The right front leg of a small helicopter joins a ski to the airframe; from the ski's pivot, an 8 mm pin across the aircraft, two M5 screws go up at 235 mm aft, 74 inboard and at 275 aft, 83 inboard, inside 10 mm metal sleeves that end 100 and 110 mm above the pivot on 15 mm washers, and the belly skin, which has a firm pad 220 mm aft and 74 inboard, lies about 120 mm above it. The ski's fork is 14.3 mm wide inside, with a disc spring on each side of the leg, its floor lies 15 mm below the pin, and it may rock by 15° each way and no more. A 2 m/s landing pushes up at the pivot with an estimated 330 N, on rough and wet ground, and 60 right legs are needed a year.

The leg is a cantilever some 320 mm long that should give a little in a landing, and its root must fit a sloping belly. Printed PA12 does both without a mould, and the root is shaped to the skin itself.

Bending grows from ski to root, so the thickness grows from 14 mm to about 24 at the pad, and the depth with it. A long window divides the middle into two bars. I estimate 28 MPa in them, against about 48 that the nylon bears; a drop test must confirm it.

Under load the leg presses on the pad and pulls on the rear screw, with up to 330 × 232/56 = 1,370 N if that screw takes it alone. The washer's rim outside the sleeve hole is 95 mm², but the leg's slanting flank and underside leave nylon on only about 68 of it, so it bears 1,370/68 = 20 MPa. The screws themselves clamp only metal, so the nylon can't creep and loosen them.

The eye is 13 mm wide, which leaves 0.65 mm a side for the disc springs. Below it a flat foot 16 mm wide meets the fork's floor at 15° either way and stops the ski.

The part in build123d (millimetres):

```python
"""Leg right. Built in the aircraft's axes: x aft, y to the right, z up from the ground, with the ski's pivot at (SKI_X, SKI_Y, SKI_Z);
the finished leg is then turned about the origin to the way it lies in the printer."""

import functools
import math
from build123d import *

SKI_X, SKI_Y, SKI_Z = -457, 190, 21
CORNERS = dict(  # corners of the right half; the left is its mirror
    N0=(-463, 0, 258), N1=(-461, 38, 248), N2=(-456, 62, 225), N3=(-451, 68, 200), N4=(-445, 56, 170), N5=(-441, 30, 151), N6=(-440, 0, 146), NC=(-451, 0, 200),  # nose ring
    T1=(-403, 0, 298), TD=(-394, 0, 293), T2=(-280, 0, 355), T3=(-160, 0, 409), T4=(-60, 0, 408), T5=(58, 0, 405), T6=(144, 0, 396), T7=(335, 0, 365), T8=(376, 0, 358),  # spine
    A1=(-401, 28, 292), AD=(-392, 28, 287), A2=(-280, 48, 347), A3=(-163, 55, 403), R1=(-70, 52, 398), R2=(58, 24, 402), R3=(144, 11, 395), R4=(335, 14, 364),  # roof edge
    B1=(-394, 55, 271), B2=(-226, 68, 298), B3=(-26, 73, 338), D=(115, 71, 371),  # foot of the cockpit
    V0=(-432, 76, 208), V1=(-430, 70, 163), C1=(-346, 82, 241), C2=(-110, 138, 283), C3=(41, 126, 324), C4=(124, 122, 349),  # valley
    S0=(-446, 95, 195), S1=(-411, 111, 214), S2=(-290, 173, 235), S3=(-115, 153, 272), S4=(53, 154, 318), S5=(135, 153, 346), S6=(232, 92, 358), S7=(376, 13, 357),  # shoulder
    K0=(-448, 98, 166), GB=(-261, 200, 167), G=(-228, 213, 194), K1=(-84, 223, 214), K2=(18, 221, 237), K3=(178, 203, 273), K4=(274, 140, 316), K5=(376, 38, 276), K6=(445, 15, 224), X0=(376, 0, 276),  # chine
    LO=(-160, 214, 166), L0=(-390, 58, 143), L1=(-145, 95, 131), L2=(36, 118, 119), L3=(299, 54, 153), M=(238, 129, 213),  # bilge
    W0=(-393, 0, 128), W1=(-145, 0, 126), W2=(36, 0, 119), W3=(303, 0, 147), W4=(445, 0, 224))  # keel
FACETS = [names.split() for names in (
    "N0 N1 N2 NC", "NC N2 N3 N4", "NC N4 N5 N6", "N0 T1 A1 N1", "N1 A1 B1 N2", "N2 B1 C1 V0", "N2 V0 N3", "N3 V0 V1 N4", "N4 V1 L0 N5", "N5 L0 W0 N6",  # nose
    "V0 C1 S2 S1", "V0 S1 S0", "V0 S0 K0 V1", "S0 S1 GB K0", "S1 S2 G GB", "C1 C2 S3 S2", "S2 S3 K1 G", "G K1 LO GB", "GB LO L1 L0", "K0 GB L0 V1",  # cheek
    "B1 C2 C1", "B1 B2 C2", "B2 B3 C3 C2", "B3 D C4 C3", "C2 C3 S4 S3", "C3 C4 S5 S4",  # shelf
    "A1 AD B1", "AD A2 B2 B1", "A2 A3 B2", "A3 R1 B3 B2", "R1 D B3", "T1 TD AD A1", "TD T2 A2 AD", "T2 T3 A3 A2", "T3 T4 R1 A3", "T4 T5 R2 R1", "T5 T6 R3 R2", "R1 R2 D", "R2 R3 D",  # cockpit
    "T6 T7 R4 R3", "R3 R4 D", "D R4 S6", "D S6 C4", "C4 S6 S5", "S6 R4 S7", "T7 T8 S7 R4",  # deck
    "S3 S4 K2 K1", "S4 S5 K2", "S5 K3 K2", "S5 S6 K4 K3", "S6 S7 K5 K4", "T8 X0 K5 S7", "X0 W4 K6 K5",  # flank and boom joint
    "K1 K2 L2 LO", "LO L2 L1", "L0 L1 W1 W0", "L1 L2 W2 W1", "L2 L3 W3 W2", "K2 K3 L2", "K3 M L3 L2", "K3 K4 K5 M", "M K5 K6 L3", "L3 K6 W4 W3")]  # belly
LAY = {  # turns by which the large pieces lie flat in the printer
    "nose": (-43, -26, 70), "door": (26, 65, 18), "rear": (-12, 9, 44), "belly front": (26, -5, 0), "belly rear": (50, -16, 17), "hood": (0, -20, 0), "leg": (18, -28, -8)}
KEEL_Z = 156
BEAM_T = 5
LEG_SCREWS = [(-222, 116), (-182, 107)]
LEG_SLEEVE, LEG_SLEEVE_LENGTHS, LEG_WASHER = (5.3, 10), (30, 20), (5.3, 15, 1)  # bore, outside, length: the screws clamp metal only
LEG_SEATS = [(x, y, KEEL_Z - BEAM_T - length) for (x, y), length in zip(LEG_SCREWS, LEG_SLEEVE_LENGTHS)]
SKI_T = 2.5
EYE_R = 12
EYE_W = 13
SHOE_T = 3.5
SKI_ROCK = 15
LEG_ROOT, LEG_T = ((-244, 114, 144), (-165, 112, 138)), (14, 24)
LEG_SLOT = [(106, 5.5), (234, 9.5), (211, 19.5), (106, 8.5)]  # in the leg's plane, from its eye
ON_END = (Align.CENTER, Align.CENTER, Align.MIN)
Z = Vector(0, 0, 1)


def facing(origin, z_dir, x_dir=None):
    return Location(Plane(origin, x_dir=x_dir, z_dir=z_dir))


def post(d, start, end, mode=Mode.ADD):
    """A round bar, or a hole, from one point to another."""
    start, end = Vector(start), Vector(end)
    with Locations(facing(start, end - start)):
        Cylinder(d / 2, (end - start).length, align=ON_END, mode=mode)


def hole(d, start, end):
    post(d, start, end, Mode.SUBTRACT)


def slab(xs, ys, zs, mode=Mode.ADD):
    """A block between two values on each axis."""
    with Locations(tuple(sum(v) / 2 for v in (xs, ys, zs))):
        Box(*(abs(b - a) for a, b in (xs, ys, zs)), mode=mode)


def rounded(points, radii):
    """A polygon's face with each corner rounded by its radius."""
    points = [Vector(p) for p in points]
    radii = radii if isinstance(radii, (list, tuple)) else [radii] * len(points)
    corners = []
    for a, b, c, r in zip(points[-1:] + points[:-1], points, points[1:] + points[:1], radii):
        u, v = (a - b).normalized(), (c - b).normalized()
        half = math.radians(u.get_angle(v)) / 2
        corners.append((b + u * (r / math.tan(half)), b + (u + v).normalized() * (r / math.sin(half) - r), b + v * (r / math.tan(half))) if r else (b, None, b))
    edges = []
    for (start, middle, end), following in zip(corners, corners[1:] + corners[:1]):
        edges += ([Edge.make_three_point_arc(start, middle, end)] if middle is not None else []) + [Edge.make_line(end, following[0])]
    return Face(Wire(edges))


def beside(line, distance, closed=False):
    """A line of points moved to its left, with mitred corners."""
    points = [Vector(p) for p in line]
    normals = [Z.cross(b - a).normalized() for a, b in zip(points, points[1:] + points[:1])]
    pairs = zip(normals[-1:] + normals[:-1], normals) if closed else zip(normals[:1] + normals[:-1], normals[:-1] + normals[-2:-1])
    return [tuple(p + (m + n) * (distance / (1 + m.dot(n))))[:2] for p, (m, n) in zip(points, pairs)]


def inset(polygon, distance):
    area = sum(a[0] * b[1] - a[1] * b[0] for a, b in zip(polygon, polygon[1:] + polygon[:1]))
    return beside(polygon, math.copysign(1, area) * distance, closed=True)


def face_plane(a, b, c):
    """The plane of three corners: from the first, along the second, the third above."""
    a, b, c = (Vector(CORNERS[k]) for k in (a, b, c))
    return Plane(a, x_dir=b - a, z_dir=(b - a).cross(c - a))


GRILLE_FACE = face_plane("K0", "GB", "S2")
VENT_FACE = face_plane("K3", "K4", "K5")
RING_FACE = face_plane("N6", "N0", "N3")
FLAT = {"S0": GRILLE_FACE, "S1": GRILLE_FACE, "G": GRILLE_FACE, "N1": RING_FACE, "N2": RING_FACE, "N4": RING_FACE, "N5": RING_FACE, "NC": RING_FACE}
POINTS = {k: Vector(p) - (FLAT[k].z_dir * (Vector(p) - FLAT[k].origin).dot(FLAT[k].z_dir) if k in FLAT else Vector()) for k, p in CORNERS.items()}
POINTS = {k: Vector(p.X, p.Y * bool(CORNERS[k][1]), p.Z) for k, p in POINTS.items()}
POINTS["M"] = Vector(CORNERS["M"]) - VENT_FACE.z_dir * (Vector(CORNERS["M"]) - VENT_FACE.origin).dot(VENT_FACE.z_dir)


@functools.cache
def mitre(name):
    """The step outward from a corner that moves each of its facets by 1 at least."""
    normals = []
    for facet in (f for f in FACETS if name in f):
        p = [POINTS[k] for k in facet]
        normals.append((p[2] - p[0]).cross(p[-1] - p[1]).normalized())
    step = Vector()
    for _ in range(200):
        worst = min(normals, key=step.dot)
        step += worst * (0.2 * max(1 - step.dot(worst), 0))
        step = Vector(step.X, step.Y * bool(CORNERS[name][1]), step.Z)
    return step


def facets(depth):
    """The right half's faces, so far under the outside, and their edge on the centre plane."""
    points = {k: p - mitre(k) * depth for k, p in POINTS.items()}
    faces = []
    for facet in FACETS:
        p = [points[k] for k in facet]
        flat = len(p) == 3 or abs((p[1] - p[0]).cross(p[2] - p[0]).normalized().dot(p[3] - p[0])) < 1e-7
        faces.append(Face(Wire.make_polygon(p)) if flat else Face.make_bezier_surface([[p[0], p[1]], [p[3], p[2]]]))
    return faces, Wire.make_polygon([points[k] for k in "N0 T1 TD T2 T3 T4 T5 T6 T7 T8 X0 W4 W3 W2 W1 W0 N6 NC".split()])


@functools.cache
def hull(depth):
    faces, rim = facets(depth)
    return Solid(Shell([*faces, Face(rim)]))


def lying(panel, side=1):
    """Turns a panel from the way it lies in the printer to its place."""
    a, b, c = LAY[panel]
    return Rot(side * a, b, side * c)


def laid(shape, panel):
    with BuildPart() as piece:
        add(lying(panel).inverse() * shape)
    return piece.part


@functools.cache
def make_leg_right():
    eye, front, rear = Vector(SKI_X, SKI_Y, SKI_Z), Vector(LEG_ROOT[0]), Vector(LEG_ROOT[1])
    plane = Plane(eye, x_dir=rear - eye, z_dir=(rear - eye).cross(front - eye))
    front, rear = (plane.to_local_coords(p) for p in (front, rear))
    outline = [(4, -7), (rear.X + 30, 1), (front.X + 40, front.Y * 1.12), (4, 9)]
    half = lambda u: (LEG_T[0] + (LEG_T[1] - LEG_T[0]) * u / front.X) / 2
    stop = (SKI_Z - SKI_T - SHOE_T - 8 * math.sin(math.radians(SKI_ROCK))) / math.cos(math.radians(SKI_ROCK))
    with BuildPart() as leg:
        add(Solid.make_loft([plane * Wire.make_polygon([(u, v, s * (half(u) - bevel)) for u, v in inset(outline, edge)]) for s, bevel, edge in ((-1, 0, 3), (-1, 4, 0), (1, 4, 0), (1, 0, 3))], ruled=True))
        add(Solid.extrude(plane.offset(-20) * rounded(LEG_SLOT, 1.4), plane.z_dir * 40), mode=Mode.SUBTRACT)
        for s in (-1, 1):  # room for the ski's cheeks
            hole(40, (SKI_X, SKI_Y + s * EYE_W / 2, SKI_Z), (SKI_X, SKI_Y + s * 20, SKI_Z))
        post(2 * EYE_R, (SKI_X, SKI_Y - EYE_W / 2, SKI_Z), (SKI_X, SKI_Y + EYE_W / 2, SKI_Z))
        slab((SKI_X - 8, SKI_X + 8), (SKI_Y - EYE_W / 2, SKI_Y + EYE_W / 2), (SKI_Z - stop, SKI_Z))  # stops the ski both ways
        hole(8.2, (SKI_X, SKI_Y - 20, SKI_Z), (SKI_X, SKI_Y + 20, SKI_Z))
        add(hull(-0.02), mode=Mode.SUBTRACT)
        for x, y, z in LEG_SEATS:
            hole(LEG_SLEEVE[1] + 0.2, (x, y, 100), (x, y, 160))
            hole(LEG_WASHER[1] + 0.6, (x, y, 90), (x, y, z))
    return laid(leg.part, "leg")


result = make_leg_right()
```
